The user switches a small quadcopter on through a button in its roof. The button sits on a board-mounted push switch. Measure in mm from the top of the switch's plunger, z upward.

- Plunger: 2.4 across, free for more than 3 below its top. It travels 0.3 and needs about 1.6 N.
- Switch body: its top is at z -4.5 and must not be touched.
- Roof: a round hole of 9.1, from z 4.8 to 6.8, widening slightly at its lower edge to about 9.9. The roof is lowered over the button at assembly.
- The button stands proud of the roof, even when pressed, and cannot come out through the hole.
- The roof must never hold the switch down.
- No glue, and 100,000 a year at low cost.

I mould the button in polypropylene, because it has to grip the plunger by ribs that crush, and this plastic gives without cracking.

A 4.5 mm sleeve reaches 3 mm down over the plunger. Three small ribs grip it, and a shoulder at z 0 takes the finger's force, so the press fit only has to carry the button's own weight. The sleeve's end stays 1.5 mm above the switch body, well beyond the 0.3 mm travel.

The cap is 8.6 mm across, with 0.25 mm of room all round in the roof's hole. Its top is at z 7.5: 0.7 mm proud at rest and 0.4 mm when pressed. A flange of 10 mm is wider than the hole's mouth and keeps the button in. Its upper face is at z 4.4, 0.4 mm under the roof, so the roof cannot load the switch. The cap is hollow, with 0.9 mm walls, which saves plastic.

The part in CadQuery (millimetres):

```python
"""Power button."""

import math
import cadquery as cq

WALL = 0.9
DRAFT = math.tan(math.radians(1))
PIN_DRAFT = math.tan(math.radians(0.6))
GRIP_L = 3
CRUSH_R, SEAT_PLAY = 0.45, 0.1  # crush ribs stand CAP_CRUSH under the diameter that they grip, in a seat SEAT_PLAY over it
BOARD_T = 0.8
FLIGHT_Z = 24
BUTTON_D = 8.6
COLLAR_Z = (36.6, 38.6)
BUTTON_FLANGE, BUTTON_TOP = COLLAR_Z[0] - 0.4, COLLAR_Z[1] + 0.7  # the flange stays clear of the collar, so that the shell never presses the switch
PLUNGER_D = 2.4
PLUNGER_TOP = 7
BUTTON_SLEEVE = 4.5
CAP_CRUSH = 0.18


def polar(r, degrees):
    return r * math.cos(math.radians(degrees)), r * math.sin(math.radians(degrees))


def turned(profile, x=0, y=0):
    """A round solid about an upright axis through (radius, height) points."""
    points = [(0, profile[0][1]), *profile, (0, profile[-1][1])]
    return cq.Workplane("XZ", origin=(x, y, 0)).polyline(points).close().revolve(360, (0, 0, 0), (0, 1, 0))


def peg(root, tip, d, draft=PIN_DRAFT):
    """A drafted pin of diameter d at its tip. Cut away, it is a cored hole whose floor is the tip."""
    return turned([(d / 2 + draft * abs(tip - root), root), (d / 2, tip)])


def ribbed_bore(mouth, floor, d, crush, ribs):
    """A seat whose crush ribs grip a round part of diameter d. The ribs begin with a ramp behind the mouth."""
    way, ring = math.copysign(1, floor - mouth), (d - crush) / 2 + CRUSH_R
    profile = [(CRUSH_R - (crush + SEAT_PLAY) / 2 - 0.05, mouth), (CRUSH_R, mouth + way * 0.3), (CRUSH_R, floor + way)]
    bore = peg(mouth, floor, d + SEAT_PLAY, DRAFT)
    for k in range(ribs):
        bore = bore.cut(turned(profile, *polar(ring, 360 * (k + 0.5) / ribs)))
    return bore


def make_power_button():
    """Its sleeve grips the switch's plunger with three crush ribs, up to a shoulder, which is its origin."""
    base = FLIGHT_Z + BOARD_T + PLUNGER_TOP
    flange, top, r = BUTTON_FLANGE - base, BUTTON_TOP - base, BUTTON_D / 2
    return (
        turned([(r + 0.7, flange - WALL), (r + 0.7, flange), (r, flange), (r - 0.05, top - 0.5), (r - 0.55, top)])
        .cut(peg(flange - 1, top - WALL, BUTTON_D - 2 * WALL))
        .union(peg(top - 0.5, -GRIP_L, BUTTON_SLEEVE))
        .cut(ribbed_bore(-GRIP_L, 0, PLUNGER_D, CAP_CRUSH, 3))
        .cut(peg(0, top - WALL, PLUNGER_D - 0.8))
    )


result = make_power_button()
```
